- Job: the tension member in a prosthetic foot's forefoot. It ties the toes to the stiff wooden keel and bends with them.
- Datum: x forward from the foot bolt's axis, y toward the inner side (mm).
- Keel: a level land above the band, at least 48 wide, ending at x = 117. The band is glued to it.
- Sole: solid rubber from x = 86 forward, moulded round the band.
- Between big and second toes an open gap starts at x = 148 and runs forward, from about y = -3 to y = 4. The band must not show in it.
- Toe tips: big toe (200, 12.5), second toe (191, -9.5).
- The toes bend up to 40° about x = 130, two million times. The band then pulls with about 2.2 kN.
- Water may reach it. 4,000 a year.

The band must be strong in tension yet bend freely, and rubber and glue must both hold on it. Woven belting 3 mm thick does this, with the warp along the foot. A steel-rule die cuts the outline in one stroke.

It starts at x = 86, with the solid rubber, which gives 31 mm of overlap on the keel's land. At about 41 mm width that is some 1,270 mm², so 2.2 kN shears the glue at 1.7 MPa.

A fork keeps it out of the toe gap. The slot begins at x = 138, 10 mm behind the gap's root, and runs from y = -7 to 8.5, which leaves about 4 mm of rubber on either side. The legs end at x = 151, at the roots of the second and third toes, and at x = 175 under the big toe. Together they are 24 mm wide at the fork, so they would carry 92 N per mm if the whole pull reached them. All corners are rounded to 2.5 mm, so the fork has no sharp notch.

The part in CadQuery (millimetres):

```python
"""Toe band."""

import cadquery as cq

TRAY_FRONT = 86
BAND_THICKNESS, BAND_CORNER_R = 3, 2.5
BAND_OUTLINE = [(TRAY_FRONT, -19), (151, -18.5), (151, -7), (138, -7), (138, 8.5), (175, 8.5), (175, 19.5), (TRAY_FRONT, 23)]

band = (
    cq.Workplane("XY")
    .polyline(BAND_OUTLINE)
    .close()
    .extrude(BAND_THICKNESS)
    .edges("|Z")
    .fillet(BAND_CORNER_R)
)

result = band
```
